We need the block that joins the two side plates of a warp tying machine's selector, 29 mm apart, and guides three sliding parts. Measure from the left plate's inner face, the middle height and the block's front face.

- Two lease shafts, 4.96 mm, run front to back, 12 right, 12 above and below. At each knot they slide 6 mm and turn 20 degrees. Their 7 mm collars rest on the front face, and 7 mm springs press on the rear.
- The feeder, 3 mm thick and 12 high, slides front to back, centred 27 right at middle height. A 0.4 mm liner lies between it and the right plate.
- Both plates have 4.5 mm holes, 6 back, 15 above and below. Their M4 screws reach in 6 mm from the left and 7 from the right.
- A click spring with a 2.2 mm hole sits on the rear face, 23.9 right, 9.5 up.

A star wheel behind limits the depth to 14 mm. Expect 600 knots a minute, lint and daily oil. Yearly need: 300.

Three parts slide in this block at 600 strokes a minute, with only daily oil. I make it of cast iron, whose graphite helps when the oil runs thin, so the shafts run directly in it without bushes. It is milled to 29 x 12 x 40 mm.

The 12 mm depth gives each 5 mm lease bore a length of 2.4 diameters, and stays 2 mm clear of the star wheel.

The feeder runs in an open slot at the right end, 3.6 mm deep and 12.2 high. With the liner in place, that leaves 0.1 mm on each side and 0.1 above and below. The open side lets the feeder be laid in before the plate closes it.

The M4 threads are blind. Those on the left are 7.2 mm deep and end 2.3 mm short of the lease bores, which they would otherwise break into. An M2 thread in the rear face holds the click spring.

The part in OpenSCAD (millimetres):

```openscad
// Cross block. x runs right, y back and z up from the machine's origin; the brief's datum lies at (23, 44, 82).

$fn = 96;

MID_Z = 82;  // the two warp sheets lie above and below the middle plane
SHEET_GAP = 24;
CUT_PLAY = 0.1;
LEVER_T = 3;
LEFT_PLATE_X = 20;
RIGHT_PLATE_X = 52;
PLATE_T = 3;
BLOCK_Y = [44, 56];
BLOCK_Z = [62, 102];
BLOCK_SCREWS = [[50, 97], [50, 67]];  // (y, z)
LEASE_X = 35;
FEEDER_X = 50;

INNER_X = [LEFT_PLATE_X + PLATE_T, RIGHT_PLATE_X];
LEASE_AXES = [for (side = [1, -1]) [LEASE_X, MID_Z + side * SHEET_GAP / 2]];  // (x, z)
CLICK_SCREW = [46.9, 91.5];  // (x, z)
FEEDER_WAY_X = FEEDER_X - LEVER_T / 2 - 0.1;

eps = 0.01;

// Cylinders along X at places (y, z).
module holes_x(d, places, start, end) {
    for (p = places)
        translate([start, p[0], p[1]])
            rotate([0, 90, 0])
                cylinder(d = d, h = end - start);
}

// Cylinders along Y at places (x, z).
module holes_y(d, places, start, end) {
    for (p = places)
        translate([p[0], start, p[1]])
            rotate([-90, 0, 0])
                cylinder(d = d, h = end - start);
}

module tapped_ends(places, left, right) {
    holes_x(4, places, INNER_X[0] - eps, INNER_X[0] + left);
    holes_x(4, places, INNER_X[1] - right, INNER_X[1] + eps);
}

module cross_block() {
    difference() {
        translate([INNER_X[0], BLOCK_Y[0], BLOCK_Z[0]])
            cube([INNER_X[1] - INNER_X[0], BLOCK_Y[1] - BLOCK_Y[0], BLOCK_Z[1] - BLOCK_Z[0]]);

        // feeder way
        translate([FEEDER_WAY_X, BLOCK_Y[0] - eps, MID_Z - 6 - CUT_PLAY])
            cube([INNER_X[1] - FEEDER_WAY_X + eps, BLOCK_Y[1] - BLOCK_Y[0] + 2 * eps, 12 + 2 * CUT_PLAY]);

        holes_y(5, LEASE_AXES, BLOCK_Y[0] - eps, BLOCK_Y[1] + eps);
        holes_y(2, [CLICK_SCREW], BLOCK_Y[1] - 5, BLOCK_Y[1] + eps);
        tapped_ends(BLOCK_SCREWS, 7.2, 8.6);
    }
}

cross_block();
```
